Cables from the cabinet plug into the back of a paint robot's base. Design the panel that closes this port and carries the sockets. Datum is the port's centre, x to the right and y up, seen from outside.
- Port: face 196 x 108 mm, window 164 x 80, M5 threads at (±89, ±44).
- Through the panel: power socket M40 at (−49, 0), signal socket M20 at (26, −22), battery holder M20 at (−8, −22), purge valve M12 at (58, −22), all with lock nuts; M5 earth stud at (−13, 22).
- Behind it: a gasketed box, 160 x 76, with M4 threads at (±74, ±32), and a circuit board on M3 spacers at (33 ± 32, 8 ± 13).

The box is purged at up to 0.3 bar. Overspray is wiped off the outside with solvent. We need 150 a year.

Everything on this panel is held by a nut or by a thread in its neighbour, so it needs only plain holes. One laser cut and deburring make it.

I take 3 mm stainless steel 304. It stands solvent without paint, and bare metal gives the earth stud its contact. The purge air pushes the panel off the box, and only the corner screws hold it, so it spans the 148 mm between them. At 0.3 bar a strip of that length bends with 0.03 × 148² / 8 = 82 N mm per mm of width. That is about 55 MPa before the holes are counted. Beside the large socket 63.6 of the 104 mm are left, which makes 90 MPa at most, under half of the steel's yield of about 210 MPa. Midway between the screws the long edges bow out by about 0.4 mm, so the gasket must be squeezed by more than that.

The plate is 192 x 104 mm with 6 mm corners, which keeps its edge 2 mm inside the port's face. Socket holes are 0.4 mm over their threads: 40.4, 20.4 and 12.4 mm. Screw holes are 5.5 mm for M5, 4.5 for M4 and 3.4 for M3.

The model, in FreeCAD:

```python
"""Connector plate."""

import FreeCAD as App
import Part
from FreeCAD import Vector

CLEAR = {3: 3.4, 4: 4.5, 5: 5.5, 6: 6.6, 8: 9, 10: 11, 12: 13.5, 16: 18}
PORT_PAD = (196, 108)
PORT_SCREWS = (178, 88)
PORT_T = 3
BOX_SCREWS = (148, 64)


def corners(x, y):
    return [(x, y), (-x, y), (-x, -y), (x, -y)]


PORT_HOLES = corners(PORT_SCREWS[0] / 2, PORT_SCREWS[1] / 2)
POWER_SOCKET, SIGNAL_SOCKET, CELL_HOLDER, PURGE_OUTLET = (-49, 0), (26, -22), (-8, -22), (58, -22)
BOARD_AT = (33, 8)
BOARD_HOLES, BOX_HOLES = corners(32, 13), corners(BOX_SCREWS[0] / 2, BOX_SCREWS[1] / 2)
EARTH_STUD = (-13, 22)

length, width = PORT_PAD[0] - 4, PORT_PAD[1] - 4
plate = Part.makeBox(length, width, PORT_T, Vector(-length / 2, -width / 2, 0))
plate = plate.makeFillet(6, [e for e in plate.Edges if e.BoundBox.ZLength > PORT_T / 2])

holes = []
for points, d in ((PORT_HOLES + [EARTH_STUD], CLEAR[5]), ([POWER_SOCKET], 40.4), ([SIGNAL_SOCKET, CELL_HOLDER], 20.4), ([PURGE_OUTLET], 12.4),
                  (BOX_HOLES, CLEAR[4]), ([(BOARD_AT[0] + x, BOARD_AT[1] + y) for x, y in BOARD_HOLES], CLEAR[3])):
    for x, y in points:
        holes.append(Part.makeCylinder(d / 2, PORT_T + 2, Vector(x, y, -1)))

result = plate.cut(holes)
Part.show(result)
```
